Four shafts in a robot reducer run in taper bearings whose preload is set last, from outside, once everything else is in place. Taking the back of the bearing cup as zero, its flat runs from 29.8 to 37.4 mm diameter, and a 1.5 mm circlip in the 38 mm bore starts nominally at 1 mm; the space between them varies by 0.3 mm either way and must be filled closely enough for 0.02 mm of preload. The filling piece stands still in grease and takes up to 2.2 kN of axial thrust; four per reducer make 20,000 a year.

A circlip groove can't be placed closely enough for 0.02 mm of preload, so the fitter measures the space and picks a ring to fill it. The rings are ground in grades from 0.7 to 1.3 mm, with 1 mm as the nominal.

Hardened spring steel strip, blanked in a compound die and ground on both faces, gives a thin ring that stays flat. The 37.8 mm outside drops into the 38 mm bore with 0.1 mm a side.

A 31 mm bore leaves a band 3.4 mm wide, which covers nearly all of the cup's flat back. Contact is about 340 mm², so 2.2 kN presses with some 6 MPa. The closed ring also carries the load across the circlip's open gap.

The part in OpenSCAD (millimetres):

```openscad
// Shim.

$fn = 96;

TAPER_OD = 38;
SHIM_OD = TAPER_OD - 0.2;  // between each rear cup and its circlip
SHIM_BORE = 31;
SHIM_T = 1;  // ground in grades of 0.7 to 1.3; picked last and from outside, for 0.02 of preload
outer = SHIM_OD;
bore = SHIM_BORE;
thickness = SHIM_T;

module ring() {
    linear_extrude(height = thickness)
        difference() {
            circle(d = outer);
            circle(d = bore);
        }
}

ring();
```
